Design the starboard side frame of a 110 kg open-frame survey ROV for fresh and sea water. The vehicle stands on it, and the crew carry by it. Datum: mid-length and floor; x aft, z up, mm.

Its inner face takes two 20 mm plastic decks (undersides z 30, x −345 to 345; and z 330, x −320 to 370), an upright 20 mm beam (x −386, z 288 to 352) and, from the stern, a 50 × 20 tether bar (x 387, z 366). M6 screws enter the lower deck at x −215, −25, 325; the upper at −295, −166, −9, 149, 300; the beam at z 300, 340.

Outside lie 20 mm rails at z 59 and 322 (M6 at x −230, 30, 250) and hoop clamps at x ±387, z 256 and 366 (M6 pairs, 36 apart). Lift and tether pull each bring 1,100 N. Thruster streams, 150 across, cross it at z 180 to 330: the fore one at x −215 to 47, the aft one at x 25 to 287. Inside, the float's foam rises from the upper deck (z 350) to above the frame's top, 10 mm off the inner face. We build 12 a year.

At 12 a year this is a routed sheet: 15 mm polypropylene, which does not corrode and is lighter than water.

Rebates 3 deep in the inner face house the decks, beam and tether bar, so the lift bears on a ledge and not on screws alone: 1,100 ÷ (690 × 3) = 0.5 MPa. The tether's rebate is open at the stern, so the bar slides in. Its pull reaches the frame through two M6 screws in the 12 mm that remains: 550 ÷ (6 × 12) = 7.6 MPa.

Deck and beam screws sit in outside counterbores 13 wide and 5 deep, which leave 7 under the washer.

Two large windows pass most of the streams and give access to what lies inside. The post between them is 46 wide at the streams' height, and stands in the fore stream. That crosses the sheet at 35° (sin 35° = 150 ÷ 262), so the sheet's thickness counts too: the post blocks 46 + 15 ÷ tan 35° = 67 of the stream's 262, near its middle, which is about three tenths of its area. Above the windows a band 53 high carries the upper deck; it cuts the top 22 off both streams, nearly a tenth of each. Over it are three hand holds, 30 high. With the foam 10 behind the sheet, fingers would go in only 15 + 10 = 25, which is no safe grip for 110 kg. So the float's designer is asked for a pocket in the foam behind each hold, as long and as high as the hold and 40 deep, which makes 65; only behind the port frame's fore hold, where the scanner's well leaves the foam 36 thick, is it 25 deep, which makes 50. Until the foam has these pockets, nobody may carry the vehicle by the holds. The six pockets cost about 0.5 kg of buoyancy, to be taken off the ballast. The bow corner is raked.

The model, in CadQuery:

```python
"""Starboard frame.

Here x runs aft and y up (the brief's z), from mid-length and the floor. The inner face lies on z = 0, the outer on z = -15.
"""

import cadquery as cq

SIDES = (-1, 1)
CLEAR = {2: 2.4, 3: 3.4, 4: 4.5, 5: 5.5, 6: 6.6, 8: 9, 12: 13}
LENGTH, SIDE_HEIGHT, SIDE_T = 840, 410, 15
SIDE_OUTLINE = [(-LENGTH / 2, SIDE_HEIGHT), (-LENGTH / 2, 230), (-268, 0), (360, 0), (360, 200), (LENGTH / 2, 240), (LENGTH / 2, SIDE_HEIGHT)]
SIDE_WINDOWS = [[(-352, 308), (-352, 235), (-255, 92), (-12, 92), (-58, 200), (-58, 308)],
                [(-12, 308), (-12, 205), (56, 75), (290, 75), (315, 100), (315, 308)]]
SIDE_SLOTS, SLOT_Z, SLOT_H = [(-245, 120), (-15, 85), (228, 120)], 376, 30
SPARE_HOLES = [(-240, 80), (-160, 80), (-76, 340)]
SIDE_SINK = (13, 5)
REBATE, REBATE_ROOM, REBATE_R = 3, 0.2, 6  # every cross member is housed in the side frames
DECK_T, LOWER_DECK, UPPER_DECK = 20, 30, 330  # thickness and undersides
UPPER_SPAN, LOWER_SPAN = (-320, 370), (-345, 345)
UPPER_SCREWS, LOWER_SCREWS = (-295, -166, -9, 149, 300), (-215, -25, 325)
BOW_BEAM_X, BOW_BEAM_Z, BOW_BEAM_SCREWS = -386, (288, 352), (300, 340)
TETHER_BAR = 50
HOOP_X = 387
CLAMP_Z = (256, 366)
CLAMP_SCREWS = 36
RAIL_Z = (59, 322)
RAIL_SCREWS = (-230, 30, 250)


def rounded(points, radius):
    return cq.Sketch().polygon([*points, points[0]]).vertices().fillet(radius).reset()


SIDE_SCREWS = [*((x, UPPER_DECK + DECK_T / 2) for x in UPPER_SCREWS), *((x, LOWER_DECK + DECK_T / 2) for x in LOWER_SCREWS), *((BOW_BEAM_X, z) for z in BOW_BEAM_SCREWS)]
CLAMP_HOLES = [(i * HOOP_X + j * CLAMP_SCREWS / 2, z) for i in SIDES for z in CLAMP_Z for j in SIDES]
RAIL_HOLES = [(x, z) for z in RAIL_Z for x in RAIL_SCREWS]


def rebates():
    """In a side frame's inner face. They run on past the members' ends, for the cutter's radius."""
    lying = [(*UPPER_SPAN, UPPER_DECK), (*LOWER_SPAN, LOWER_DECK), (HOOP_X - TETHER_BAR / 2, LENGTH / 2, CLAMP_Z[1] - DECK_T / 2)]
    plan = cq.Workplane("XY")
    for start, end, low in lying:
        plan = plan.moveTo((start + end) / 2, low + DECK_T / 2).rect(end - start + 2 * REBATE_R, DECK_T + REBATE_ROOM)
    plan = plan.moveTo(BOW_BEAM_X, sum(BOW_BEAM_Z) / 2).rect(DECK_T + REBATE_ROOM, BOW_BEAM_Z[1] - BOW_BEAM_Z[0] + 2 * REBATE_R)
    return plan.extrude(-REBATE).edges("|Z").fillet(REBATE_R)


frame = cq.Workplane("XY").placeSketch(rounded(SIDE_OUTLINE, 38)).extrude(-SIDE_T)
for window in SIDE_WINDOWS:
    frame = frame.cut(cq.Workplane("XY").placeSketch(rounded(window, 20)).extrude(-SIDE_T))

# hand holds; fingers need a pocket in the float's foam behind each
for x, length in SIDE_SLOTS:
    frame = frame.cut(cq.Workplane("XY").center(x, SLOT_Z).slot2D(length, SLOT_H).extrude(-SIDE_T))

frame = frame.cut(rebates())
frame = frame.pushPoints(SIDE_SCREWS + CLAMP_HOLES + RAIL_HOLES + SPARE_HOLES).hole(CLEAR[6])

sink_d, sink_depth = SIDE_SINK
sinks = cq.Workplane("XY", origin=(0, 0, -SIDE_T)).pushPoints(SIDE_SCREWS).circle(sink_d / 2).extrude(sink_depth)

result = frame.cut(sinks)
```
